Two 20 x 32 x 7 mm ball bearings share one bore and carry the output spindle of a camera drive. Their outer rings are held apart by a spacer 4.00 mm long with a 28.5 mm bore; this part sets the distance between the inner rings, whose faces reach out to 23.8 mm diameter, and must give the pair 0.04 mm of preload when one M3 screw clamps them with up to 1.5 kN. The 20.01 mm spindle, with a 0.5 mm lead on its end, is pressed through last, when nobody can see or reach the part, and only the inner rings may touch its ends; 2,000 a year.

Preload comes from length: 3.96 mm against the outer spacer's 4.00 lets the clamped inner rings close by 0.04 mm. That length is the one tight size, so the part is turned from stainless 303 and faced to it.

A plain ring 23.5 mm across could drop 2.5 mm sideways inside the outer spacer, and the spindle would then jam on its edge. So the middle carries a collar of 27.9 mm, which leaves only 0.3 mm of play to each side. The bore has a 0.5 mm chamfer at both ends, and together with the spindle's own lead that catches the offset.

The collar stops 0.6 mm short of either end, so it can't rub on the outer rings or shields. The bore is 20.1 mm, free on the spindle. Each end face runs from 21.1 to 23.5 mm, which is 84 mm², and 1.5 kN presses on it with 18 MPa.

CAD program (build123d, mm):

```python
"""Inner spacer."""

from build123d import *

main_bearing, bearing_z = (20, 32, 7, 23.8), (6.5, 17.5)  # 6804: bore, outside, width, inner ring
spacer_z = bearing_z[0] + main_bearing[2]
shoulder_d = 23
lip_d = 28
preload = 0.04
UP = (Align.CENTER, Align.CENTER, Align.MIN)
spacer_h = bearing_z[1] - spacer_z
inner_spacer, outer_spacer = (main_bearing[0] + 0.1, shoulder_d + 0.5), (lip_d + 0.5, main_bearing[1] - 0.2)
collar_d, collar_inset, spacer_lead = outer_spacer[0] - 0.6, 0.6, 0.5  # the collar keeps the inner spacer in line until the spindle is in
inner_spacer_h = spacer_h - preload

with BuildPart() as p:
    Cylinder(inner_spacer[1] / 2, inner_spacer_h, align=UP)
    with Locations((0, 0, collar_inset)):
        Cylinder(collar_d / 2, inner_spacer_h - 2 * collar_inset, align=UP)
    Hole(inner_spacer[0] / 2)
    chamfer(p.edges().filter_by(GeomType.CIRCLE).sort_by(SortBy.RADIUS)[:2], spacer_lead)

result = p.part
```
